This piece stands on a robot's forearm and ends the elbow's travel both ways.

- Datum: the middle of its seat, a flat of about 58 mm along the forearm and 118 mm across it.
- In the seat: two M12 threads, 28 mm deep, 41 mm either side of the middle across the forearm; between them a 16 mm dowel stands out 15 mm.
- Two bought buffers, 50 mm across and 40 mm thick with M10 × 14 studs, go on its opposite sides.
- At each end of travel a lug on the upper arm stands 60 mm from the centreline. The folding lug covers heights of 62 to 112 mm above the seat, the unfolding lug about 28 to 79 mm.
- Blows, estimated at full speed: 35 kN in folding, 24 kN in unfolding. It must not bend.
- 200 a year.

A lug at 60 mm and a 40 mm buffer leave 20 mm each side of the centreline, so the post is 40 mm wide. It is 50 mm deep along the forearm, to back the whole buffer. The buffers sit at 87 and 54 mm, in the middle of their lugs.

The worst blow is 35 kN at 87 mm, 67 mm above the foot. On a 50 × 40 mm section that is 176 MPa, half of what S355 yields at.

Post and foot are milled as one T from flat bar, with 8 mm radii at the root, so no weld lies where the bending is greatest. The foot is 110 mm wide and 20 mm thick. Tipping about its edge, the blow pulls about 32 kN on the far M12 screw, within the 49 kN proof load of class 8.8. The dowel, in a blind reamed hole under the post, takes the shear.

The part in FreeCAD (millimetres):

```python
"""Elbow stop, drawn on its side: X runs across the forearm, Y up from the seat and Z along the forearm. The seat's middle is at (0, 0, 25)."""

import FreeCAD as App
import Part
from FreeCAD import Vector

PAST_REAMER = 4  # a blind dowel hole is drilled this much deeper
PITCH = {3: 0.5, 4: 0.7, 5: 0.8, 6: 1, 8: 1.25, 10: 1.5, 12: 1.75, 16: 2, 20: 2.5}
TAP_DRILL = {3: 2.5, 4: 3.3, 5: 4.2, 6: 5, 8: 6.8, 10: 8.5, 12: 10.2, 16: 14, 20: 17.5}
CLEAR = {3: 3.4, 4: 4.5, 5: 5.5, 6: 6.6, 8: 9, 10: 11, 12: 13.5, 16: 17.5, 20: 22}


def drilled(point, into, d, depth):
    return [Part.makeCylinder(d / 2, depth, point, into)]


def doweled(point, into, d, depth):
    """A blind H7 hole."""
    return drilled(point, into, d, depth) + drilled(point, into, pilot_drill(d), depth + PAST_REAMER)


def pilot_drill(d):
    return d - (0.5 if d > 13 else 0.2)


def tapped(point, into, m, depth):
    """A metric thread; a blind one is drilled three pitches deeper."""
    return drilled(point, into, m, depth) + drilled(point, into, TAP_DRILL[m], depth + 3 * PITCH[m])


STOP_DOWEL = (16, 30)
ELBOW_POST, ELBOW_BUFFER = 40, (50, 40)  # its width between the buffers; their diameter and height
STOP_FOOT = 20
ELBOW_STOP_W, ELBOW_STOP_H, ELBOW_STOP_T, ELBOW_STOP_ROOT = 110, 112, ELBOW_BUFFER[0], 8
MIDDLE = ELBOW_STOP_T / 2
UP = Vector(0, 1, 0)

ELBOW_STOP_HOLES = doweled(Vector(0, 0, MIDDLE), UP, STOP_DOWEL[0], STOP_DOWEL[1] / 2 + 1)
for x in (-41, 41):
    ELBOW_STOP_HOLES += drilled(Vector(x, 0, MIDDLE), UP, CLEAR[12], STOP_FOOT)

ELBOW_BUFFER_TAPS = []  # for folding and unfolding
for s, high in ((1, 87), (-1, 54)):
    ELBOW_BUFFER_TAPS += tapped(Vector(s * ELBOW_POST / 2, high, MIDDLE), Vector(-s, 0, 0), 10, 16)


def elbow_stop_blank():
    foot = Part.makeBox(ELBOW_STOP_W, STOP_FOOT, ELBOW_STOP_T, Vector(-ELBOW_STOP_W / 2, 0, 0))
    post = Part.makeBox(ELBOW_POST, ELBOW_STOP_H, ELBOW_STOP_T, Vector(-ELBOW_POST / 2, 0, 0))
    blank = foot.fuse(post).removeSplitter()
    roots = [Vector(s * ELBOW_POST / 2, STOP_FOOT, MIDDLE) for s in (-1, 1)]
    edges = [e for e in blank.Edges if any(e.CenterOfMass.distanceToPoint(p) < 0.001 for p in roots)]
    return blank.makeFillet(ELBOW_STOP_ROOT, edges)


stop = elbow_stop_blank()
for hole in ELBOW_STOP_HOLES + ELBOW_BUFFER_TAPS:
    stop = stop.cut(hole)

result = stop.removeSplitter()
Part.show(result)
```
